Base of a lift tower on an instrument's deck. Datum: lead screw axis, deck surface z = 0, +x rearward.

- Two guide rods, 10 mm h6, at (0, ±26). Their lower ends are at z 8, with M5 threads in them.
- Deck screws from below, M5: (45, ±30), (-28, ±30), (14, ±33). Dowels, 4 mm: (-28, 0) and (45, 0).
- Cables rise through the deck in a 16 x 54 opening at (24, 0).
- Sheet covers round it. Front cover: inner faces at x -39.5 and y ±39.5, ending at x -19.5. Rear cover: inner faces at x 60 and y ±43.5, starting at x -12.5. Each is held by M4 screws at y ±22, z 6.
- Worst load: the lift stalls with 146 N, 105 mm in front of the axis.
- Room above up to z 60.
- 250 per year.

The rods must stand square and in the right place, so this is a solid plate milled from 6061-T6, 12 mm thick. A bent sheet couldn't hold them. Each rod sits in a 10.02 mm seat, 4 mm deep, and is pulled down by a countersunk M5 screw from below, so the underside lies flat on the deck.

The stall gives 146 N × 0.105 m = 15.3 N m. Between the front and rear deck screws, 73 mm apart, that is 210 N. The head is also pushed up with 146 N, so the two front M5 screws hold 300 N together. Their threads run through the full 12 mm. Two pressed dowels set the position, so the screws only clamp.

The outline follows the covers with 0.3 mm of play at the sides and touches them front and rear, where M4 threads in the plate's edges hold them. It steps out behind x -12, where the wider cover begins. The cable window is 10 by 48 mm with rounded corners, which leaves metal towards the rod seats.

The part in build123d (millimetres):

```python
"""Tower foot."""

from math import radians, sin, tan
from build123d import *

def at_height(places, z):
    return [(p[0], p[1], z) for p in places]


def mirrored(*places):
    """Each place on the near side and on the far side."""
    return [(p[0], side * p[1], *p[2:]) for side in (-1, 1) for p in places]


UP = (0, 0, 1)
DOWN = (0, 0, -1)
FRONT = (-1, 0, 0)
REAR = (1, 0, 0)
ON = (Align.CENTER, Align.CENTER, Align.MIN)
UNDER = (Align.CENTER, Align.CENTER, Align.MAX)
PITCH = {3: 0.5, 4: 0.7, 5: 0.8, 6: 1.0, 8: 1.25}
CLEAR = {3: 3.4, 4: 4.5, 5: 5.5}
LEAD_IN = 0.5
DOWEL_PRESS = 0.03
PIN_D = 4  # Dowels
PANEL_T = 1.5
TOWER_FRONT = -41
TOWER_REAR = 61.5
FRONT_HALF = 41
SHELL_HALF = 45
END_PLATE_T = 12
RODS = mirrored((0, 26))
ROD_D = 10
ROD_SEAT = 4
TOWER_SCREWS, FRAME_SCREWS, TOWER_DOWELS = mirrored((45, 30)), mirrored((-28, 30), (14, 33)), [(-28, 0), (45, 0)]
LOOM_X = 24
LOOM_WINDOW = (10, 48)
SHELL_SCREW_Y = 22


class Profile(BaseSketchObject):
    """A polygon. A corner (x, y, r) is rounded by r, or chamfered by -r if r is negative."""

    def __init__(self, *corners, mode=Mode.ADD):
        points, edges, ends = [Vector(c[0], c[1]) for c in corners], [], []
        for k, (p, corner) in enumerate(zip(points, corners)):
            r = corner[2] if len(corner) > 2 else 0
            u, v = (points[k - 1] - p).normalized(), (points[(k + 1) % len(points)] - p).normalized()
            half = radians(u.get_angle(v)) / 2
            reach = r / tan(half) if r > 0 else -r
            ends.append((p + u * reach, p + v * reach, p + (u + v).normalized() * (r / sin(half) - r) if r > 0 else None))
        for (a, b, middle), following in zip(ends, ends[1:] + ends[:1]):
            if (a - b).length > 1e-6:
                edges.append(Edge.make_line(a, b) if middle is None else Edge.make_three_point_arc(a, middle, b))
            if (following[0] - b).length > 1e-6:
                edges.append(Edge.make_line(b, following[0]))
        face = Face(Wire(edges))
        super().__init__(face if face.normal_at().Z > 0 else -face, mode=mode)


def facing(point, way):
    """The place at a point whose z axis looks that way."""
    return Location(Plane(origin=tuple(point), z_dir=tuple(way)))


def drill(places, way, d, depth, point=False, mode=Mode.SUBTRACT):
    """Holes from places on a face that looks that way."""
    with Locations(*(facing(p, way) for p in places)):
        Cylinder(d / 2, depth, align=UNDER, mode=mode)
        if point:
            with Locations(Location((0, 0, -depth), (180, 0, 0))):
                Cone(d / 2, 0, d / 2 * tan(radians(20)), align=ON, mode=mode)


def countersink(places, way, d, hole):
    with Locations(*(facing(p, way) for p in places)):
        Cone(hole / 2, d / 2, (d - hole) / 2, align=UNDER, mode=Mode.SUBTRACT)


def seat(places, way, d, depth):
    """Fitting bores with a lead-in."""
    drill(places, way, d, depth)
    countersink(places, way, d + 2 * LEAD_IN, d)


def sunk(places, way, m, depth):
    """Clearance holes for ISO 10642 screws."""
    drill(places, way, CLEAR[m], depth)
    countersink(places, way, 2.24 * m + 0.1, CLEAR[m])


def tapped(places, way, m, depth):
    """Blind threads, drilled three pitches deeper."""
    drill(places, way, m - PITCH[m], depth + 3 * PITCH[m], point=True)
    drill(places, way, m, depth)


PLATE_FRONT, PLATE_REAR = TOWER_FRONT + PANEL_T, TOWER_REAR - PANEL_T


def end_plate():
    """The plate with the outline of the tower's inside, and the threads for its covers."""
    narrow, wide = FRONT_HALF - PANEL_T - 0.3, SHELL_HALF - PANEL_T - 0.3
    with BuildSketch(mode=Mode.PRIVATE) as outline:
        Profile((PLATE_FRONT, -narrow, 3), (-12, -narrow, 8), (-4, -wide, 3), (PLATE_REAR, -wide, 3), (PLATE_REAR, wide, 3), (-4, wide, 3), (-12, narrow, 8), (PLATE_FRONT, narrow, 3))
    extrude(outline.sketch, END_PLATE_T)
    tapped(mirrored((PLATE_FRONT, SHELL_SCREW_Y, END_PLATE_T / 2)), FRONT, 4, 10)
    tapped(mirrored((PLATE_REAR, SHELL_SCREW_Y, END_PLATE_T / 2)), REAR, 4, 10)


with BuildPart() as foot:
    end_plate()
    seat(at_height(RODS, END_PLATE_T), UP, ROD_D + 0.02, ROD_SEAT)
    sunk(at_height(RODS, 0), DOWN, 5, END_PLATE_T)
    drill(at_height(TOWER_SCREWS + FRAME_SCREWS, 0), DOWN, 5, END_PLATE_T)
    seat(at_height(TOWER_DOWELS, 0), DOWN, PIN_D - DOWEL_PRESS, END_PLATE_T)
    with BuildSketch():
        with Locations((LOOM_X, 0)):
            RectangleRounded(*LOOM_WINDOW, 4.5)
    extrude(amount=END_PLATE_T, mode=Mode.SUBTRACT)

result = foot.part
```
